The tail panels of a small unmanned aircraft have two thin plastic skins that meet edge to edge along the leading edge. That seam needs something behind it to be bonded to. Datum: the leading edge of the skins' inside.

- Skins: symmetrical four-digit aerofoil inside, 228 mm chord, 13% thick.
- Ribs: each piece fits between two, whose faces are 257 mm apart.
- Cable: a 12 mm hole in each rib, centred 35 mm behind the leading edge, must stay clear.
- Assembly: pushed in from the front after the ribs are fixed, then bonded.
- Load: only what the skins pass on when the edge is knocked.
- Mass counts double at the tail.
- Needed: 120 a year.

A seam between two thin edges has almost no bond area of its own. A solid filler behind it gives both skins a wide face to stick to, and rigid foam does that for a few grams.

The section is the same all along, so lengths are sawn from one long profile. At 120 a year that costs one cut apiece.

The profile follows the inside of the skins with 0.1 mm left for adhesive. It ends 26 mm behind the leading edge, where it is about 24 mm high. The cable hole begins at 29 mm, so the cable stays free.

The length is 256.8 mm. The 0.2 mm of play lets the piece slide in between fixed ribs without pushing them apart. There are no other features, and it can go in either way round.

The model, in build123d:

```python
"""Tail nose core. Backs the seam of the leading edge between two ribs."""

from math import sqrt
from build123d import *

GLUE = 0.2
BOND = 0.1
THIN_PLY = 3
TAIL_CHORD = 228
TAIL_FOIL = (0.13, 0)
TAIL_RIBS = (-390, -130, 130, 390)
X = Vector(1, 0, 0)
Z = Vector(0, 0, 1)


def steps(a, b, count):
    return [a + (b - a) * k / count for k in range(count + 1)]


def ring(*runs):
    """A closed wire: each run of three points or more is a spline, and lines join the runs."""
    runs = [[Vector(p) for p in run] for run in runs]
    edges = []
    for run, after in zip(runs, runs[1:] + runs[:1]):
        if len(run) > 2:
            edges.append(Edge.make_spline(run, parameters=list(range(len(run)))))
        if (after[0] - run[-1]).length > 1e-6:
            edges.append(Edge.make_line(run[-1], after[0]))
    return Wire(edges)


def outline(*runs):
    """The face inside such a wire, looking up."""
    face = Face(ring(*runs))
    return face if face.normal_at().Z > 0 else -face


def flat(sketch, thickness):
    with BuildPart() as piece:
        extrude(sketch.sketch, thickness, dir=Z)
    return piece.part


def foil_point(chord, shape, u, side):
    thick = 5 * shape[0] * (0.2969 * sqrt(u) - 0.126 * u - 0.3516 * u ** 2 + 0.2843 * u ** 3 - 0.1036 * u ** 4)
    camber = shape[1] * (u * (0.8 - u) / 0.16 if u < 0.4 else (1 - u) * (0.2 + u) / 0.36)
    return Vector(chord * u, chord * (camber + side * thick))


def foil(chord, shape, side, out=0, end=1):
    """One side of a four-digit aerofoil (the inside of its skin) from nose to end, moved out along its normal."""
    points = []
    for u in (end * s * s for s in steps(0, 1, 20)):
        way = (foil_point(chord, shape, u + 1e-5, side) - foil_point(chord, shape, max(u - 1e-5, 0), side)).normalized()
        points.append(foil_point(chord, shape, u, side) + (Vector(-way.Y, way.X) * side if u else -X) * out)
    return points


def foil_face(chord, shape, out, end):
    return outline(foil(chord, shape, 1, out, end)[::-1], foil(chord, shape, -1, out, end))


with BuildSketch() as section:
    add(foil_face(TAIL_CHORD, TAIL_FOIL, -BOND, 0.115))

result = flat(section, TAIL_RIBS[1] - TAIL_RIBS[0] - THIN_PLY - GLUE)
```
